Four vertical guide rods rise and fall with the deck of a rack lift. If the lift overruns at the top, something on each rod's lower end must stop it.

- Rod: 25 diameter, with an M10 thread 21 deep in its end face.
- It has to meet the underside of a ball bushing's flange. The bushing is sealed at both ends, and its bore, measured inside the balls, is 25. The flange has screw pockets that begin 21 from the rod's axis.
- To get there it passes up through a 38 hole in a steel shelf.
- A fixed steel edge stands 23 from the axis, alongside its path.
- Load: the lift motor's peak, 18 kN, shared by four rods, so 4.5 kN each.
- Indoors, seldom touched; 600 a year.

A disc screwed to the rod's end does the job. With 1 mm all round, the shelf's 38 mm hole would pass a disc of 36 mm, but that one would press mostly on the bushing's seal and ball cage. The balls are about 4 mm thick, so the steel round them begins at 33 mm at the earliest, and at best the outer 1.5 mm of the disc would meet it.

So I take 40 mm, and ask the shelf's designer to open the hole from 38 to 42 mm; until then the disc doesn't pass. That keeps 1 mm all round in the hole, and leaves 3 mm to the steel edge and 1 mm to the flange's screw pockets. A groove in the disc's upper face, 1 mm deep and from 25 to 36 mm in diameter, clears the seal. The ring that bears is 239 mm², so 4.5 kN presses with 19 MPa.

At 8 mm thick, the disc takes the head of a countersunk M10 screw. The sink is 5.7 mm deep and leaves 2.3 mm of straight hole under it. Nothing stands out below, and a 25 mm screw has 17 mm of its length in the rod.

It is turned from free-cutting bar, since it is never welded, and zinc plated. The lower rim has a 0.5 mm chamfer.

CAD program (FreeCAD, mm):

```python
"""Rod cap."""

import FreeCAD as App
import Part
from FreeCAD import Vector

ROD_CAP_T = 8
ROD_CAP_D = 40  # needs a 42 hole in the shelf
SEAL_GROOVE_BORE, SEAL_GROOVE_D, SEAL_GROOVE_DEPTH = 25, 36, 1  # keeps the cap off the bushing's seal
CLEAR = {3: 3.4, 4: 4.5, 5: 5.5, 6: 6.6, 8: 9, 10: 11}
SINK = {3: 6.8, 4: 9, 5: 11.2, 6: 13.5, 8: 18, 10: 22.4}


def drill(shape, places, d, depth, sink=0):
    """Holes down from each place, with a 90 degree countersink if one is given."""
    for p in places:
        shape = shape.cut(Part.makeCylinder(d / 2, depth, p - Vector(0, 0, depth)))
        if sink:
            h = (sink - d) / 2
            shape = shape.cut(Part.makeCone(d / 2, sink / 2, h, p - Vector(0, 0, h)))
    return shape


def make_rod_cap():
    """The upper stop: it rises through the shelf and meets the bushing's flange. Drawn upside down: the countersunk face, at z = 0, is the lower one on the rod."""
    bottom = Vector(0, 0, -ROD_CAP_T)
    cap = Part.makeCylinder(ROD_CAP_D / 2, ROD_CAP_T, bottom)
    cap = cap.makeChamfer(0.5, [e for e in cap.Edges if e.CenterOfMass.z > -0.01])
    cap = drill(cap, [Vector(0, 0, 0)], CLEAR[10], ROD_CAP_T, SINK[10])
    groove = Part.makeCylinder(SEAL_GROOVE_D / 2, SEAL_GROOVE_DEPTH, bottom)
    groove = groove.cut(Part.makeCylinder(SEAL_GROOVE_BORE / 2, SEAL_GROOVE_DEPTH, bottom))
    return cap.cut(groove).removeSplitter()


result = make_rod_cap()
Part.show(result)
```
